Oil vapour that strays upward from a diffusion pump's top jet would spoil coatings in the chamber above. This cooled hood must catch it.

Datum: the pump's axis and the top face of its inlet flange. Cooling comes from a 6 mm water tube whose underside lies 8 mm below the datum. It forms a half circle of 50 mm radius, continued by two parallel legs, and it alone carries the hood. A rod on the axis ends 13.5 mm below the datum. The jet leaves a skirt edge at a radius of 69 mm, 65.5 mm below the datum, and its upper boundary falls outward at 55 degrees from vertical.

The pump's wall is 179 mm in radius inside. Leave at least 750 cm2 open round the hood for the gas. It works in high vacuum and bears only its own weight. We build 120 pumps a year.

Only the top touches the water tube, so heat from the lip must travel over 70 mm through the sheet. That calls for copper, 2 mm thick. The shape is round and 120 are needed a year, so it is spun. It stays bare and is cleaned for vacuum.

The top is flat to a radius of 57 mm. The tube's 50 mm half circle and the start of both legs lie on it, which gives about 210 mm of length to braze. With 2 mm of sheet under the tube, 3.5 mm stays free above the rod.

The side slopes outward to a lip of 83 mm outside radius. The open ring is then 3.14 x (17.9^2 - 8.3^2) = 790 cm2. The lip ends 66 mm under the top, just where the jet's upper boundary passes. A longer side would stand in the jet, and a shorter one would leave a gap for vapour to stray through.

CAD program (build123d, mm):

```python
"""Cold cap. Z = 0 is the hood's top face, 8 mm below the top face of the inlet flange; Z points up the pump's axis."""

from build123d import *

SPIN_R = 4
COLD_TOP_R = 60
COLD_R = 82
COLD_H = 66
COLD_T = 2


def sheet_section(points, t, radius):
    """The section of formed sheet about a middle line with rounded corners."""
    with BuildSketch() as section:
        with BuildLine():
            FilletPolyline(*points, radius=radius)
        trace(line_width=t)
    return section.sketch


COLD_CAP_LINE = [(0, -COLD_T / 2), (COLD_TOP_R, -COLD_T / 2), (COLD_R, -COLD_H)]
points = COLD_CAP_LINE
t = COLD_T

with BuildPart() as part:
    with BuildSketch(Plane.XZ):
        add(sheet_section(points, t, SPIN_R))
    revolve(axis=Axis.Z)

result = part.part
```
